- A removable pivot for a building toy, pushed through a stack of pieces and locked by a bush on its far end.
- Datum: the stack's outer face, where the pin goes in.
- Stack A: an 8 mm arm and a 4 mm pole, both free to turn. The bush starts at 12.4 mm.
- Stack B: a 4.5 mm and an 8 mm piece, fixed. The bush starts at 12.5 mm.
- All holes are round, 4.4 mm.
- Both bushes are 8 mm long, with hexagon sockets of 3.67 mm (soft) or 3.64 mm (slit) across flats. The pin must not stick out of them.
- Load in A: about 3.5 N across the pin, with 6.2 mm between the middles of arm and pole.
- A child pulls it out by hand against about 20 N.
- 300,000 a year.

Both stacks reach their bush at about 12.5 mm, and both bushes end near 20.4 mm. One shank of 20 mm therefore serves both, fills at least 7.5 mm of the bush and stays inside it.

The shank is a hexagon, 3.7 mm across flats, so the bushes grip it. Its corners are rounded to 4.15 mm and turn in the 4.4 mm holes. Acetal runs dry there. Bending is 3.5 × 6.2 = 22 N mm, or 4 to 5 MPa on a 3.7 mm circle.

Pulling against 20 N needs a hold. The head is 11 mm across and 4.2 mm high, with a groove about 1 mm wide that goes in to a 4 mm neck, so a finger nail can get behind its outer rim. The underside falls back by 0.1 mm toward the edge, so the head bears near the shank.

It is injection moulded in one piece, parted along its axis so that the groove needs no slide.

The model, in CadQuery:

```python
"""Headed pin. The shank runs along z from the underside of the head, which has a groove for a finger nail."""

from math import sqrt
import cadquery as cq

SHAFT_FLATS = 3.7
SHAFT_CORNERS = 4.15  # turns in the round 4.4 mm holes
PIN_LENGTH = 20
PIN_HEAD = 11
PIN_HEAD_LENGTH = 4.2
PIN_NECK = 4


def hex_shaft(length):
    """Along z from 0: a hexagon with rounded corners and chamfered ends."""
    r = SHAFT_CORNERS / 2
    hexagon = cq.Workplane("XY").polygon(6, 2 * SHAFT_FLATS / sqrt(3)).extrude(length)
    return (
        cq.Workplane("XZ")
        .polyline([(0, 0), (r - 0.5, 0), (r, 0.5), (r, length - 0.5), (r - 0.5, length), (0, length)])
        .close()
        .revolve(360, (0, 0, 0), (0, 1, 0))
        .intersect(hexagon)
    )


shank, r, neck, h = hex_shaft(PIN_LENGTH + 1), PIN_HEAD / 2, PIN_NECK / 2, PIN_HEAD_LENGTH
head = (
    cq.Sketch()
    .polygon([
        (0, 0), (r, -0.1), (r, -1.5), (neck, -1.6), (neck, 1.6 - h),
        (r, 1.5 - h), (r, 0.1 - h), (0, -h), (0, 0),
    ])
    .vertices(">X")
    .fillet(0.5)
)
pin = (
    cq.Workplane("XZ")
    .placeSketch(head)
    .revolve(360, (0, 0, 0), (0, 1, 0))
    .union(shank.translate((0, 0, -1)))
)

result = pin
```
